A cable bundle rises beside a vertical tube, bends over at the top and hangs down inside it. Design the plate on top that holds it at both places.

The tube is 76 mm in diameter and is welded underneath; its axis is the origin. The bundle is gripped by two rubber grommets, one on the axis and one 140 mm away along y. Each needs a 48 mm hole in 4 mm sheet, and has a 54 mm flange.

Four screws at the tube's foot, at x = ±36 and y = ±36, are tightened from above with a long driver after the plate is on. Later the whole mast passes up through a window that spans x = ±66, y = −48 to +186.

The rising cables pull with about 50 N, three times that in a shunt. Ten a year, sheltered under a hood.

The grommets ask for 4 mm sheet, so the outline is the only real question.

Round the axis I draw a radius of 42 mm: 4 mm over the tube for the weld, and still 9 mm from the axes of the two screws at y = −36. Round the second hole 34 mm leaves a rim of 10. The plate then spans y = −42 to +174 and passes the window.

A straight-sided link between the two rounds would cover the screws at y = +36. So I waist it with two hollows of 10 mm radius, which leave about 8 mm round each screw's axis for the driver.

The waist is 52 mm wide. In a shunt, 150 N at 101 mm from it bend it with 109 MPa, which S355 takes easily. The plate is laser-cut and tumbled, so no burr touches rubber or cable.

The part in CadQuery (millimetres):

```python
"""Mast cap. The tube's axis is z, which counts from the robot's base face; the plate lies on the tube's end at 640."""

import math
import cadquery as cq

MAST_PLATE = 4
MAST_D = 76
MAST_TOP = 640
EYE_D = 48

rising, falling = (0, 140), (0, 0)  # up, and down again
FALLING_R = MAST_D / 2 + 4
RISING_R = 34
WAIST = (36, 39)
WAIST_R = 10


def rim(centre, r, angle):
    return centre[0] + r * math.cos(angle), centre[1] + r * math.sin(angle)


def tangent(a, b, radii):
    """The direction of the normal to the line between a round at a and one at b that curves the other way."""
    u, v = b[0] - a[0], b[1] - a[1]
    return math.atan2(v, u) - math.acos(radii / math.hypot(u, v))


def left(p):
    return -p[0], p[1]


lower = tangent(falling, WAIST, FALLING_R + WAIST_R)
upper = tangent(WAIST, rising, -(WAIST_R + RISING_R))

# The right side, from the bottom up
p1 = rim(falling, FALLING_R, lower)
p2 = rim(WAIST, -WAIST_R, lower)
waist = rim(WAIST, -WAIST_R, (lower + upper) / 2)
p3 = rim(WAIST, -WAIST_R, upper)
p4 = rim(rising, RISING_R, upper)

result = (
    cq.Workplane("XY", origin=(0, 0, MAST_TOP))
    .moveTo(*p1)
    .lineTo(*p2)
    .threePointArc(waist, p3)  # waisted for the driver
    .lineTo(*p4)
    .threePointArc((rising[0], rising[1] + RISING_R), left(p4))
    .lineTo(*left(p3))
    .threePointArc(left(waist), left(p2))
    .lineTo(*left(p1))
    .threePointArc((falling[0], falling[1] - FALLING_R), p1)
    .close()
    .pushPoints([rising, falling])
    .circle(EYE_D / 2)
    .extrude(MAST_PLATE)
)
```
